Under a prosthetic wrist a flat sliding catch locks the hand's plug. This part guides and stops the catch and carries a circuit board.

Datum: the wrist receiver's flat lower face and the forearm axis; depths run away from the hand, y toward the release button.
- Catch: 4.2 mm thick, against the receiver's face. Its ring is 25 mm across, centred at y = 2 when locked and y = 0 when released. Its tongue is 6 mm wide, from y = −10.6 to 20 when locked.
- Spring behind the tongue: 3.9 mm across, 8 mm long when locked, 11 to 20 N.
- The plug, 18 mm across, passes through the middle.
- Receiver: 2 mm dowels at (16.5, 0) and (−16.5, −2), standing out 4 mm; M2 threads at (±14.5, ±8.5).
- Board: 40 mm across, its near face at depth 11 mm, on the same four screws.
- Surrounding bore: 44 mm.
- 300 a year.

Three jobs meet here: a slide, two stops and a board carrier. Milled acetal does them in one piece, runs smoothly against the steel catch and insulates the board.

The body is a 40 mm disc, 6.35 mm thick. Its way is 4.35 mm deep, which leaves the 4.2 mm catch 0.15 mm of play, over a 2 mm floor. The way is 27 mm long for a 25 mm ring, so its ends stop the catch at both ends of its 2 mm travel. The tongue runs in a 6.5 mm channel, open on the button's side.

The spring lies in a 4.3 mm nest. The cutter's corner reliefs at its end let the coil sit flat; 1.3 mm of wall remains behind it.

A 19 mm hole in the floor clears the 18 mm plug. Four 5.4 mm posts reach down to the board at 11 mm, with 2.4 mm holes for the long M2 screws. The two dowel holes are offset, so the housing fits only one way round.

CAD program (CadQuery, mm):

```python
"""Catch housing. Guides and stops the catch under the receiver, on two dowels, and carries the wrist board on four posts.

z runs toward the hand, and the receiver's lower face lies at z = -25: a depth d is at z = -25 - d.
"""

import cadquery as cq

SIDES = (1, -1)
SIDE_PLAY = 0.25
PIN_D = 2
RECEIVER_END = -25
CATCH_T, CATCH_R, CATCH_BORE, CATCH_TRAVEL, CATCH_TONGUE, CATCH_TAIL = 4.2, 12.5, 19, 2, (6, 20), -10.6
CATCH_PLAY, CATCH_FLOOR, CATCH_DOWELS = 0.15, 2, [(16.5, 0), (-16.5, -2)]
CATCH_SPRING_OUTER, CATCH_SPRING_FITTED = 3.9, 8  # 11 N at rest, 20 N as the hand comes free
WRIST_BOARD_D = 40
WRIST_BOARD_Z = -36
CARRIER_SCREWS = [(a * 14.5, b * 8.5) for a in SIDES for b in SIDES]

CATCH_WAY_Z = RECEIVER_END - CATCH_T - CATCH_PLAY
way_depth = RECEIVER_END - CATCH_WAY_Z

slot, nest, seat, r = CATCH_TONGUE[0] / 2 + SIDE_PLAY, CATCH_SPRING_OUTER / 2 + 0.2, CATCH_TAIL - CATCH_SPRING_FITTED, 1.1
way_floor = cq.Workplane("XY", origin=(0, 0, CATCH_WAY_Z))

way = (
    way_floor.center(0, CATCH_TRAVEL / 2)
    .rect(2 * (CATCH_R + SIDE_PLAY), 2 * CATCH_R + CATCH_TRAVEL)
    .extrude(way_depth)
    .edges("|Z")
    .fillet(CATCH_R)
)
tongue_end = CATCH_TAIL - CATCH_TRAVEL - r
tongue_way = (
    way_floor.center(0, tongue_end)
    .rect(2 * slot, WRIST_BOARD_D - tongue_end, centered=(True, False))
    .extrude(way_depth)
    .edges("|Z and <Y")
    .fillet(r)
)
spring_nest = (
    way_floor.center(0, seat + r)
    .rect(2 * nest, -(seat + r), centered=(True, False))
    .extrude(way_depth)
)
spring_seat = (
    way_floor.center(0, seat + r)
    .slot2D(2 * (nest - 0.4 + r), 2 * r)
    .extrude(way_depth)
)
way = way.union(tongue_way).union(spring_nest).union(spring_seat)

posts = way_floor.pushPoints(CARRIER_SCREWS).circle(5.4 / 2).extrude(WRIST_BOARD_Z - CATCH_WAY_Z)

result = (
    cq.Workplane("XY", origin=(0, 0, RECEIVER_END))
    .circle(WRIST_BOARD_D / 2)
    .circle(CATCH_BORE / 2)
    .extrude(-(way_depth + CATCH_FLOOR))
    .union(posts)
    .cut(way)
    .pushPoints(CARRIER_SCREWS)
    .circle(2.4 / 2)
    .cutThruAll()
    .pushPoints(CATCH_DOWELS)
    .circle((PIN_D + 0.1) / 2)
    .cutThruAll()
)
```
